- A depth camera looks forward through two slots in a mobile robot's front cover. The bracket carries it on the frame.
- Datum: robot's centre line, middle and floor; distances are ahead of the middle.
- Camera: 164 wide, 32 deep, 36 high, 220 g. Its lens face lies 428 ahead and its underside 266 above the floor. Two M4 threads in the underside, 35 to each side of the centre line and 412 ahead.
- Its cable leaves the back near the middle, about 292 high, and runs rearward.
- Frame: a cross tube with its front face 327 ahead, 319 to 349 high. Two M5 threaded inserts at 35 to each side, 334 high; their heads stand 0.6 proud.
- The cover leaves room to 435 ahead.
- Vibration from indoor floors. 300 a year.

The camera's underside lies 53 mm below the tube that must hold it, and the camera stands well ahead of it. An L of 2 mm S235 sheet spans both distances with one bend. It is laser-cut, bent and powder-coated.

The shelf is 100 mm wide and its top lies 266 mm above the floor, where the camera's underside must be. It ends 4 mm behind the lens face, out of the view. Two 4.5 mm holes take the camera's screws.

The upright rests on the inserts' heads and rises to 344 mm, with two 5.5 mm holes. A 40 × 26 mm window with rounded corners, centred 292 mm high, lets the cable go straight back.

Load is slight: 2.2 N × 84 mm over the 60 mm left beside the window, 40 mm³, is under 5 MPa.

The part in CadQuery (millimetres):

```python
"""Camera bracket."""

import cadquery as cq

SIDES = (1, -1)
CLEAR = {3: 3.4, 4: 4.5, 5: 5.5, 6: 6.6, 8: 9, 10: 11}  # clearance holes, ISO 273 medium
RIVET_HEAD = {4: 0.5, 5: 0.6}
DECK_Z = 352
SHELL = 3
EYE_Z = 284
TUBE = 30
BOLT_Y = 312
FRAME_END_Y = BOLT_Y + TUBE / 2
TOP_RAIL_Z = DECK_Z - SHELL - TUBE / 2
CAMERA_SCREW_X = 35
SHEET = 2
CAMERA_BRACKET_Y = -FRAME_END_Y - RIVET_HEAD[5]
CAMERA, CAMERA_FACE_Y = (164, 32, 36), -428


def facing(y, z=0):
    """The workplane at y, with x to the right and z up; it extrudes toward the front."""
    return cq.Workplane("XZ", origin=(0, y, z))


def level(z):
    return cq.Workplane("XY", origin=(0, 0, z))


z = EYE_Z - CAMERA[2] / 2 - SHEET
front, back, top = CAMERA_FACE_Y + 4, CAMERA_BRACKET_Y, TOP_RAIL_Z + 10
bend = 2 * SHEET  # outer radius; the inner one is SHEET

bracket = (
    cq.Workplane("YZ")
    .moveTo(front, z)
    .lineTo(back - bend, z)
    .tangentArcPoint((back, z + bend), relative=False)
    .lineTo(back, top)
    .lineTo(back - SHEET, top)
    .lineTo(back - SHEET, z + bend)
    .tangentArcPoint((back - bend, z + SHEET), relative=False)
    .lineTo(front, z + SHEET)
    .close()
    .extrude(50, both=True)
)

camera_holes = (
    level(z)
    .pushPoints([(s * CAMERA_SCREW_X, CAMERA_FACE_Y + CAMERA[1] / 2) for s in SIDES])
    .circle(CLEAR[4] / 2)
    .extrude(SHEET)
)
rail_holes = (
    facing(CAMERA_BRACKET_Y)
    .pushPoints([(s * CAMERA_SCREW_X, TOP_RAIL_Z) for s in SIDES])
    .circle(CLEAR[5] / 2)
    .extrude(SHEET)
)
window = facing(CAMERA_BRACKET_Y, EYE_Z + 8).rect(40, 26).extrude(SHEET).edges("|Y").fillet(6)

result = bracket.cut(camera_holes).cut(rail_holes).cut(window)
```
